A tightening spindle senses torque through its ring gear, which hangs on a thin torsion tube. The ring needs a guide near its front end that centres it without holding it against twist.

1. The ring is 55 mm outside and passes right through.
2. Housing sections stand in front and behind, with their faces 14 mm apart. Each has a 58.5 mm bore, 3.8 mm deep, with a 1 mm sealing cord at the bottom that needs 20% squeeze.
3. Four M6 tie screws pass at x ±33.5, y ±14.5; a 5 mm dowel at x -36 clocks both sections.
4. A cover on the +x side is held by two M3 screws at y ±6.5, midway between the faces, reaching 5 mm in.
5. The outline matches the sections: 62 mm waist, flats square to lines 18 degrees off y, ends on an 86 mm circle.
6. Grease inside, oil mist outside; 800 a year.

Centring and freedom to twist meet in one dimension: the bore is 55.08 mm, so the ring has 0.08 mm of play. A 14 mm plate alone would be a short guide. The 3 mm registers on both faces carry the bore on, to 20 mm in all.

The registers are 58.44 mm outside, which leaves 1.7 mm of wall over the ring. They also centre the two housings, and each stops 0.8 mm short of its bore's floor to squeeze the 1 mm cord by a fifth.

The dowel hole runs right through and is reamed for a press fit, so one long pin clocks both sections. The M3 threads are 7.5 mm deep in the thick rounded end, clear of the tie holes.

It is turned from 6061 tube with both registers, then drilled, milled on its flats and hard anodised.

The part in build123d (millimetres):

```python
"""Guide plate."""

from math import acos, cos, degrees, hypot, radians, sin, tan
from build123d import *

EDGE = 0.4  # lead-in on ends, shoulders and mouths
SLIP = 0.06  # off a pilot
RUN = 0.08  # added to the bore round a running journal
PIN_PRESS = 0.02  # off the reamed hole of an m6 pin
CLEAR = {2.5: 2.9, 3: 3.4, 4: 4.5, 6: 7, 8: 8.8}  # clearance holes
PITCH = {2.5: 0.45, 3: 0.5, 4: 0.7, 5: 0.8, 6: 1, 8: 1.25}  # metric coarse
FRONT_L = 35
SENSOR_L = 45
PLATE_L = 14
Z_SENSOR = -FRONT_L
Z_PLATE = Z_SENSOR - SENSOR_L
WAIST_D, ENDS_D, FLAT_ANGLE = 62, 86, 18
TIE_M = 6
TIE_X = 33.5
TIE_Y = 14.5
TIES = [(sx * TIE_X, sy * TIE_Y) for sx, sy in ((1, 1), (-1, 1), (-1, -1), (1, -1))]
DOWEL_X = 36
DOWEL_D = 5
REGISTER_D = 58.5
REGISTER_L = 3
SEAL_EDGE = 0.2
RING_D = 55
COVER_M = 3
CAP_SCREW_Y = 6.5
CAP_SCREW_DEPTH = 8
Z_CAP_SCREWS = Z_PLATE - PLATE_L / 2


def polar(r, angle):
    return r * cos(radians(angle)), r * sin(radians(angle))


def profile(start, *steps, bore=False, edge=EDGE, ends=(EDGE, EDGE)):
    """Corners (diameter, z) of a turned surface, from its front to its rear. A step is (diameter, z where it ends),
    with two diameters for a cone. Every corner that stands proud is chamfered; an end of 0 is left sharp."""
    way, corners, z = (-1 if bore else 1), [], start
    steps = [(*(d if isinstance(d, tuple) else (d, d)), end) for d, end in steps]
    for k, (front, rear, end) in enumerate(steps):
        before = ends[0] if k == 0 else min(edge, way * (front - steps[k - 1][1]) / 2) * (z - end > 2 * edge)
        after = ends[1] if k == len(steps) - 1 else min(edge, way * (rear - steps[k + 1][0]) / 2)
        corners += [(front - 2 * way * before, z), (front, z - before)] if before > 0.09 else [(front, z)]
        corners += [(rear, end + after), (rear - 2 * way * after, end)] if after > 0.09 else [(rear, end)]
        z = end
    return [c for k, c in enumerate(corners) if k == 0 or hypot(c[0] - corners[k - 1][0], c[1] - corners[k - 1][1]) > 1e-6]


def half(corners, plane=Plane.XZ):
    """The half section between a profile and the axis."""
    with BuildSketch(plane) as sketch:
        with BuildLine():
            Polyline((0, corners[0][1]), *[(d / 2, z) for d, z in corners], (0, corners[-1][1]), close=True)
        make_face()
    return sketch.sketch


def stack_corners(ends_d=ENDS_D):
    """One side of the stack: the flats' outer ends and the points where they leave the round waist."""
    corner = 90 - FLAT_ANGLE - degrees(acos(WAIST_D / ends_d))
    return [polar(ends_d / 2, corner), polar(WAIST_D / 2, 90 - FLAT_ANGLE), polar(WAIST_D / 2, 90 + FLAT_ANGLE), polar(ends_d / 2, 180 - corner)]


def stack_outline():
    """The four flats and the waist, reaching past the turned ends."""
    a, b, c, d = stack_corners(ENDS_D + 20)
    with BuildSketch() as sketch:
        with BuildLine():
            Polyline((a[0], 0), a, b)
            ThreePointArc(b, (0, WAIST_D / 2), c)
            Polyline(c, d, (d[0], 0))
            mirror(about=Plane.XZ)
        make_face()
    return sketch.sketch


def holes(plane, spots, d, depth, point=False):
    """Holes into the face that `plane` lies in; point: they end in a drill's cone."""
    corners = [(0, 0), (d / 2, 0), (d / 2, -depth), (0, -depth - point * d / 2 * tan(radians(20)))]
    hole = Solid.revolve(Face(Wire.make_polygon([(r, 0, z) for r, z in corners])), 360, Axis.Z)
    return [plane.location * Pos(*spot) * hole for spot in spots]


def tapped(plane, spots, m, depth):
    """Blind threads, and their core holes two pitches deeper."""
    return holes(plane, spots, m, depth) + holes(plane, spots, m - PITCH[m], depth + 2 * PITCH[m], point=True)


def front_face(z):
    return Plane.XY.offset(z)


def side_face(r, z=0, angle=0):
    """A plane square to a radius; its x runs round the axis and its y along it."""
    return Plane((*polar(r, angle), z), x_dir=(*polar(1, angle + 90), 0), z_dir=(*polar(1, angle), 0))


CLOCKING = [(-DOWEL_X, 0)]
PLATE_OUTSIDE = profile(REGISTER_L, (REGISTER_D - SLIP, 0), (ENDS_D, -PLATE_L), (REGISTER_D - SLIP, -PLATE_L - REGISTER_L), ends=(SEAL_EDGE, SEAL_EDGE))
PLATE_BORE = profile(REGISTER_L, (RING_D + RUN, -PLATE_L - REGISTER_L), bore=True)
CAP_SCREWS = [(CAP_SCREW_Y, 0), (-CAP_SCREW_Y, 0)]

with BuildPart() as part:
    revolve(half(PLATE_OUTSIDE))
    extrude(stack_outline(), PLATE_L + REGISTER_L, both=True, mode=Mode.INTERSECT)
    revolve(half(PLATE_BORE), mode=Mode.SUBTRACT)
    add(holes(front_face(0), TIES, CLEAR[TIE_M], PLATE_L), mode=Mode.SUBTRACT)
    add(holes(front_face(0), CLOCKING, DOWEL_D - PIN_PRESS, PLATE_L), mode=Mode.SUBTRACT)
    add(tapped(side_face(ENDS_D / 2, Z_CAP_SCREWS - Z_PLATE), CAP_SCREWS, COVER_M, CAP_SCREW_DEPTH), mode=Mode.SUBTRACT)

result = part.part
```
